This part is the turning socket on the face of a toy motor cube. Wheels and arms plug into it, and it passes the motor's torque to them.

Depths are from the cube's outer face, along the output axis.

- Motor shaft: 3 mm with a flat at 2.5 mm, ending 2.2 mm deep. The hub of a sensor flag begins 6.3 mm deep.
- Housing: 14.7 mm bore, in which the part turns without touching.
- Plugs: a cross of 10.4 mm span with 6.0 mm arms, 3.6 mm long, hollow inside to 5.9 mm.
- One plug has sprung arms instead, 10.7 mm over, and a tooth, 1.4 x 2 mm, centred 4.2 mm from the axis and reaching 5.4 mm deep. It must fit at one angle only.
- Torque 45 mN·m at peak, 180°/s, both ways.
- Plugged and unplugged by children for years; it must not come off with the plug.
- It is fitted from outside, after the cube is closed.
- 60,000 a year.

Depth is short: shaft and plug both need length within 6 mm. So they nest. A 5.5 mm centre boss holds the shaft, and the hollow plug slides over it into a cross recess 3.7 mm deep. Four lugs between the arms of the cross take the torque.

The shaft enters 3.9 mm and the coupling bottoms on its end, which sets the face 0.1 mm below the cube's. At 45 mN·m the flat sees about 60 N on one half, some 15 MPa on average and about twice that at the flat's edge, which acetal bears. Three crush ribs keep the seat tight on the shaft whatever the tolerance, and a 1 mm vent lets the air out as it is pressed on.

The outside is 14 mm, with 0.35 mm of air in the housing's bore. One window in the recess's floor, 1.8 x 2.4 mm, takes the tooth, so that plug fits at one angle and all others at four.

Acetal also slides well against plugs that come and go. It is moulded, parted and gated at the back, where a gate mark cannot rub.

The part in build123d (millimetres):

```python
"""Coupling."""

from functools import cache
from build123d import *

DRAFT = 0.6  # degrees, on the long faces along a mould's pull; sockets and crush ribs have none
CRUSH, CRUSH_W = 0.1, 0.4  # crush ribs, on what the factory presses once, stand 0.1 into their mate
SLIP = 0.1  # clearance from the shaft at which the crush ribs run out
SNUG = 0.02  # interference of a pressed moulding, between its crush ribs
PLAY = 0.2  # clearance between mouldings: round the tooth, and to the flag's hub
LEAD = 0.3  # lead-in chamfers
EDGE = 38
HALF = EDGE / 2
PLUG = 10.5
PLUG_W = 6.1
COUPLING_D = 14
COUPLING_BOSS = 5.5
COUPLING_VENT = 1
COUPLING_SUNK = 0.1
COUPLING_DEPTH, COUPLING_FLOOR = 3.7, 1.1
KEY_W = 2
KEY_AT = 4.2
KEY_T = 1.4
SHAFT_D = 3
SHAFT_FLAT = 2.5
SHAFT_END = 16.8
FLAG_X = 10.9
FLAG_HUB_L = 1.8
ON = (Align.CENTER, Align.CENTER, Align.MIN)
UNDER = (Align.CENTER, Align.CENTER, Align.MAX)


def cross(span, width):
    with BuildSketch() as sketch:
        Rectangle(span, width)
        Rectangle(width, span)
    return sketch.sketch


def crush_rib(length):
    """A V-shaped rib whose crest is the z axis and points to +x; it runs out toward its top."""
    side, run_out = CRUSH_W * 2 ** 0.5, 2 * LEAD
    with BuildPart() as rib:
        for z, back in ((0, 0), (length - run_out, 0), (length, CRUSH + SLIP)):
            with BuildSketch(Plane.XY.offset(z)), Locations((-CRUSH_W - back, 0)):
                Rectangle(side, side, rotation=45)
        loft(ruled=True)
    return rib.part


def plug_socket(depth, span=PLUG):
    """The room for an output plug under z = 0, with its lead-in."""
    with BuildPart() as socket:
        loft([Pos(Z=-z) * cross(span + 2 * more, PLUG_W + 2 * more) for z, more in ((0, LEAD), (LEAD, 0), (depth, 0))], ruled=True)
    return socket.part


def shaft_section(under=0):
    with BuildSketch() as sketch:
        Circle((SHAFT_D - under) / 2)
        with Locations((SHAFT_FLAT - SHAFT_D / 2 - under / 2, 0)):
            Rectangle(SHAFT_D, SHAFT_D, align=(Align.MIN, Align.CENTER), mode=Mode.SUBTRACT)
    return sketch.sketch


def shaft_seat(depth):
    """The room for the flatted shaft, which enters at z = 0; three crush ribs keep it tight on the flat in the widest moulding."""
    with BuildPart() as seat:
        extrude(shaft_section(SNUG), depth)
        with Locations((0, 0, depth)), PolarLocations(SHAFT_D / 2 - CRUSH, 3, 110, 210):
            add(crush_rib(depth - LEAD), rotation=(0, 180, 0), mode=Mode.SUBTRACT)
        extrude(shaft_section(SNUG - 2 * LEAD), LEAD, taper=45)
    return seat.part


@cache
def make_coupling():
    """Its face is z = 0: four lugs round a centre boss. It bottoms on the shaft's end; a window in its floor takes the sprung plug's tooth."""
    face, back = HALF - COUPLING_SUNK, COUPLING_DEPTH + COUPLING_FLOOR
    length = face - FLAG_X - FLAG_HUB_L - PLAY
    with BuildPart() as coupling:
        with BuildSketch(Plane.XY.offset(-back)):
            Circle(COUPLING_D / 2)
        extrude(amount=back, taper=DRAFT)
        add(plug_socket(COUPLING_DEPTH), mode=Mode.SUBTRACT)
        with Locations((KEY_AT, 0)):
            Box(KEY_T + 2 * PLAY, KEY_W + 2 * PLAY, back, align=UNDER, mode=Mode.SUBTRACT)
        with Locations((0, 0, -length)):
            Cylinder(COUPLING_BOSS / 2, length - COUPLING_DEPTH, align=ON)
        with BuildSketch(Plane.XY.offset(-COUPLING_DEPTH)):
            Circle(COUPLING_BOSS / 2)
        extrude(amount=COUPLING_DEPTH - LEAD, taper=DRAFT)
        fillet(coupling.edges().filter_by(GeomType.CIRCLE).sort_by_distance((0, 0, 0))[0], LEAD)
        with Locations((0, 0, -length)):
            add(shaft_seat(length - face + SHAFT_END), mode=Mode.SUBTRACT)
        Hole(COUPLING_VENT / 2)
    return coupling.part


result = make_coupling()
```
